The top of a desktop network switch must close flush, come off for service and keep 50 N of stacked boxes off heat sinks that reach z 40.6 (mm, from the middle of the case's underside, y to the front). It fits over a steel body with side walls at x ±141.2 and a rear wall at y -71, tapped M3 at x -122, 0 and 122, z 38. In front it meets a 1 mm lip with its edge at y 52 and top at z 44, nicked 6.6 wide and 1.9 deep at x -94, 0 and 94; ledges 6 wide at x ±47 reach back from the lip to y 44.5, their tops at z 42.85. Vents in the walls end at z 30.8, except for a round rear grille at x -87.3 that reaches z 40.2. It must bond electrically to the body, and 50,000 are needed a year.

Stiffness over the sinks decides the sheet. In 1 mm steel, a strip 94 mm wide on a 118 mm span sags 50 x 118³ / (48 x 210,000 x 94 / 12) = 1.0 mm, and the gap is 2.4 mm. Aluminium would sag 3.1 mm and use it up. It is galvanised steel, stamped and folded on a progressive die and powder coated.

The front edge rests on the two ledges and has a nick where each steps down. Three tongues, 6 mm wide, pass through the lip's nicks and under it, so the edge can't lift. The cover therefore slides on from the rear, and only the rear needs screws. Their countersinks are 0.6 mm deep and leave a 0.4 mm land.

The flanges reach no lower than z 32.6, above the vents, and the rear one has a notch 32 mm wide round the grille. The sides have 0.3 mm of play for paint, and a dimple in each bridges it to earth the cover. Powder insulates, so the dimples and the spots they touch on the body must be masked from it. As they only just touch, the screws make the sure bond: their countersinks and the body's threads must stay bare too.

CAD program (FreeCAD, mm):

```python
"""Cover."""

import FreeCAD as App
import Part
from FreeCAD import Vector
from math import radians, tan

WIDTH, DEPTH, HEIGHT = 285, 144, 44
T, R = 1, 1  # sheet and inside bend radius
KNEE = R + T  # how far a bend reaches from an outer face
FIT = 0.3
SEAM = 0.5
CASE_X, CASE_Y = WIDTH / 2, DEPTH / 2
REAR_Y = -CASE_Y + T
LIP_Y = CASE_Y - 20
FAN_AT = (-87.3, 25.7)
SCREW_AT = [(x, 38) for x in (-122, 0, 122)]
SCREW_HOLE = 3.6
SCREW_SEAT = 4.8
SKIRT_Z, SKIRT_FRONT_Z, SKIRT_STEP = 32.6, 37.7, (17.5, 26)
NOTCH_W, NOTCH_TOP, NOTCH_R, SKIRT_R = 32, 40.7, 2, 1
DIMPLE_AT, DIMPLE_D = (-10, 37.5), 2.5
COVER_Y, JOGGLE_ANGLE = LIP_Y - FIT, 48
TONGUE_W, TONGUE_PITCH = 6, 94
TONGUE_AT, LEDGE_AT = [i * TONGUE_PITCH for i in (-1, 0, 1)], [i * TONGUE_PITCH / 2 for i in (-1, 1)]
TONGUE_NICK = (TONGUE_W + 2 * FIT, 1.9)  # in the other piece's edge, where each steps down
TONGUE_DROP, TONGUE_CREST, TONGUE_RUN = 1.4, 13, 16
LEAD_IN = 0.6

YZ = App.Rotation(Vector(1, 1, 1), 120)  # extrudes toward +x
XZ = App.Rotation(Vector(1, 0, 0), 90)  # extrudes toward -y


def to_face(a, b, t=T):
    """The step from the middle of the sheet to its left face, on the way from a to b."""
    along = (b - a).normalize()
    return Vector(-along.y, along.x, 0) * (t / 2)


def folded(placement, path, width, t=T, r=R):
    """Sheet that follows a path through its middle, with a bend at every corner."""
    points = [Vector(x, y, 0) for x, y in path]
    at = points[0] - to_face(points[0], points[1], t)
    outline = []
    # Out along one face, and back along the other
    for way in (points, points[::-1]):
        first = way[0] + to_face(way[0], way[1], t)
        outline.append(Part.LineSegment(at, first))
        at = first
        for a, b, c in zip(way, way[1:], way[2:]):
            into, out = (b - a).normalize(), (c - b).normalize()
            angle = into.getAngle(out)
            reach = (r + t / 2) * tan(angle / 2)
            p = b - into * reach + to_face(a, b, t)
            q = b + out * reach + to_face(b, c, t)
            bulge = (into - out).normalize() * ((q - p).Length / 2 * tan(angle / 4))
            outline.append(Part.LineSegment(at, p))
            outline.append(Part.Arc(p, (p + q) * 0.5 + bulge, q))
            at = q
        last = way[-1] + to_face(way[-2], way[-1], t)
        outline.append(Part.LineSegment(at, last))
        at = last
    wire = Part.Wire([curve.toShape() for curve in outline])
    sheet = Part.Face(wire).extrude(Vector(0, 0, width))
    sheet.Placement = placement
    return sheet


def joggle(drop):
    """The path of a strip that steps down, from the middle of the sheet at its root."""
    start = 0.1 + (R + T / 2) * tan(radians(JOGGLE_ANGLE / 2))
    return [(0, 0), (start, 0), (start + drop / tan(radians(JOGGLE_ANGLE)), -drop)]


TONGUE_PATH = joggle(TONGUE_DROP) + [(TONGUE_CREST, -T), (TONGUE_RUN, -T - LEAD_IN)]


def dimple(s, inset):
    """The cone of a contact dimple, which bridges the play between cover and tray; it looks into the sheet."""
    return Part.makeCone(
        DIMPLE_D / 2 + FIT, DIMPLE_D / 2, FIT,
        Vector(s * (CASE_X - inset), *DIMPLE_AT), Vector(-s, 0, 0))


def edges_along_y(shape):
    """The edges that cross the thickness of the rear flange."""
    return [e for e in shape.Edges if e.BoundBox.YLength > T / 2]


def rear_skirt():
    """The cover's rear flange, notched round the grille."""
    notch = Part.makeBox(NOTCH_W, T, NOTCH_TOP - SKIRT_Z, Vector(FAN_AT[0] - NOTCH_W / 2, -CASE_Y, SKIRT_Z))
    skirt = Part.makeBox(WIDTH, T, HEIGHT - KNEE - SKIRT_Z, Vector(-CASE_X, -CASE_Y, SKIRT_Z)).cut(notch)
    skirt = skirt.makeFillet(
        NOTCH_R, [e for e in edges_along_y(skirt) if abs(e.CenterOfMass.x - FAN_AT[0]) < NOTCH_W])
    corners = [e for e in edges_along_y(skirt)
               if abs(e.CenterOfMass.x) > CASE_X - 0.1 and e.CenterOfMass.z < SKIRT_Z + 0.1]
    return skirt.makeFillet(SKIRT_R, corners)


def side_skirt(s):
    """A side flange of the cover, shallower toward the front."""
    back, front = REAR_Y + SEAM, COVER_Y
    outline = [(back, SKIRT_Z), (SKIRT_STEP[0], SKIRT_Z), (SKIRT_STEP[1], SKIRT_FRONT_Z), (front, SKIRT_FRONT_Z),
               (front, HEIGHT - KNEE), (back, HEIGHT - KNEE), (back, SKIRT_Z)]
    wire = Part.makePolygon([Vector(s * CASE_X, y, z) for y, z in outline])
    return Part.Face(wire).extrude(Vector(-s * T, 0, 0))


top, rear, side, back = HEIGHT - T / 2, -CASE_Y + T / 2, CASE_X - T / 2, -CASE_Y + KNEE
cover = folded(
    App.Placement(Vector(-CASE_X + KNEE, 0, 0), YZ),
    [(rear, NOTCH_TOP), (rear, top), (COVER_Y, top)], WIDTH - 2 * KNEE)
cover = cover.fuse(folded(
    App.Placement(Vector(0, COVER_Y, 0), XZ),
    [(-side, NOTCH_TOP), (-side, top), (side, top), (side, NOTCH_TOP)], COVER_Y - back))
cover = cover.fuse(rear_skirt())
for s in (-1, 1):
    cover = cover.fuse(side_skirt(s)).fuse(dimple(s, T)).cut(dimple(s, 0))

# Nicks for the tray's ledges; the tongues step down under its lip
for x in LEDGE_AT:
    cover = cover.cut(Part.makeBox(
        *TONGUE_NICK, T, Vector(x - TONGUE_NICK[0] / 2, COVER_Y - TONGUE_NICK[1], HEIGHT - T)))
for x in TONGUE_AT:
    cover = cover.fuse(folded(
        App.Placement(Vector(x - TONGUE_W / 2, COVER_Y, top), YZ), TONGUE_PATH, TONGUE_W))

for x, z in SCREW_AT:
    at, inward = Vector(x, -CASE_Y, z), Vector(0, 1, 0)
    cover = cover.cut(Part.makeCylinder(SCREW_HOLE / 2, T, at, inward))
    cover = cover.cut(Part.makeCone(SCREW_SEAT / 2, 0, SCREW_SEAT / 2, at, inward))

result = cover.removeSplitter()
Part.show(result)
```
